Two trays, one at each end of a crawler's sealed hull, carry its electronics above the motors. Coordinates (x toward the hull's end, y sideways) are from the hull's middle.

- Support: a bracket edge at x 94 to 99, y ±58, and a tongue 32 wide, with M5 screws at (114, 0) and (138, 0).
- Every tray: board with M3 holes at x 99 and 171, y -74 and -20.
- One tray also: board with holes at x 99 and 171, y -10 and 74, and a braking resistor that needs cooling, M3 at (158, 56).
- The other: 280 g converter, M3 at (135, 12) and (135, 74).
- Bay walls: x 192, y ±83.
- Gears turn 0.9 below, at x 48 to 86, their teeth out to y ±59 and their 24 mm hubs to ±66. Slack wires must not reach them.
- A 36 mm motor along x, centred at y -28, rises 3 above the support as far as x 76.
- A cable bundle passes along y 0 and needs holding.
- 50 a year.

One flat pattern serves both ends. It has the holes for every board, the converter and the resistor, and each tray simply leaves some empty. That means one cutting file and one spare.

I laser-cut it from 3.04 mm 5052-H32. The sheet is thick enough for M3 threads and for pressed-in standoffs, and aluminium spreads the resistor's heat. M3 standoffs for a 4.2 mm hole need 6 mm from the hole's middle to the sheet's end, or the edge bulges and grips them less. So the sheet runs to x 177: an end at x 176 would leave the four holes at x 171 only 5.

The main field is 85 x 160 mm and stays 3 mm off the side walls. From there a tongue 136 mm wide runs inward to x 47, where it roofs the gears and ends 2 mm beyond their hubs. A tongue of 124 mm would cover the teeth but miss the last 4 mm of the hubs at each side, where a slack wire could still be wound up. With only 0.9 mm below, the sheet has to stay flat.

The motor rises through the level of the sheet, so a notch from y -41 to -15 lets it pass and ends 2 mm beyond it. Two slots at x 70 take a tie for the cable bundle.

The model, in CadQuery:

```python
"""Tray."""

import cadquery as cq

CLEAR = {3: 3.4, 4: 4.5, 5: 5.5, 6: 6.6}
THIN = 3.04
POST_SCREWS = (114, 138)
TRAY_X = (92, 177)  # ends 6 from the last standoff holes, so that the edge doesn't bulge
TRAY_W = 160
TRAY_R = 3
TIE_X = 70
GUARD_X, GUARD_W, NOTCH_X, NOTCH_Y = 47, 136, 78, (-41, -15)  # the tray roofs the mitre gears and their hubs against slack wires, and is notched round the swing motor
BOARD_X = 135
BOARD_L = 80
BOARD_EDGE = 4
STANDOFF_D = 4.2
AXLE_BOARD, HUB_BOARD = (-47, 62), (32, 92)  # middle and width in y
CONVERTER_Y = 43
CONVERTER_HOLES = 62
RESISTOR_AT = (158, 56)
TRAY_THREADS = [RESISTOR_AT, *[(BOARD_X, CONVERTER_Y + s * CONVERTER_HOLES / 2) for s in (-1, 1)]]


def span(xs, ys, radius=0):
    """A level plate between two x and two y."""
    plate = (
        cq.Workplane("XY")
        .moveTo(sum(xs) / 2, sum(ys) / 2)
        .rect(abs(xs[1] - xs[0]), abs(ys[1] - ys[0]))
        .extrude(THIN)
    )
    return plate.edges("|Z").fillet(radius) if radius else plate


def both(size):
    return (-size, size)


def board_holes(board):
    return [(x, y) for x in both(BOARD_L / 2 - BOARD_EDGE) for y in both(board[1] / 2 - BOARD_EDGE)]


guard = (
    span((GUARD_X, TRAY_X[1]), both(GUARD_W / 2))
    .cut(span((0, NOTCH_X), NOTCH_Y, radius=TRAY_R))
    .edges("|Z and <X")
    .fillet(TRAY_R)
)

tray = (
    span(TRAY_X, both(TRAY_W / 2), radius=TRAY_R)
    .union(guard)
    .pushPoints([(TIE_X, y) for y in both(6)])
    .slot2D(6, 3.2)  # for a cable tie
    .cutBlind(THIN)
    .pushPoints([(x, 0) for x in POST_SCREWS])
    .circle(CLEAR[5] / 2)
    .cutBlind(THIN)
    .pushPoints([(BOARD_X + x, b[0] + y) for b in (AXLE_BOARD, HUB_BOARD) for x, y in board_holes(b)])
    .circle(STANDOFF_D / 2)
    .cutBlind(THIN)
    .pushPoints(TRAY_THREADS)
    .circle(3 / 2)
    .cutBlind(THIN)
)

result = tray
```
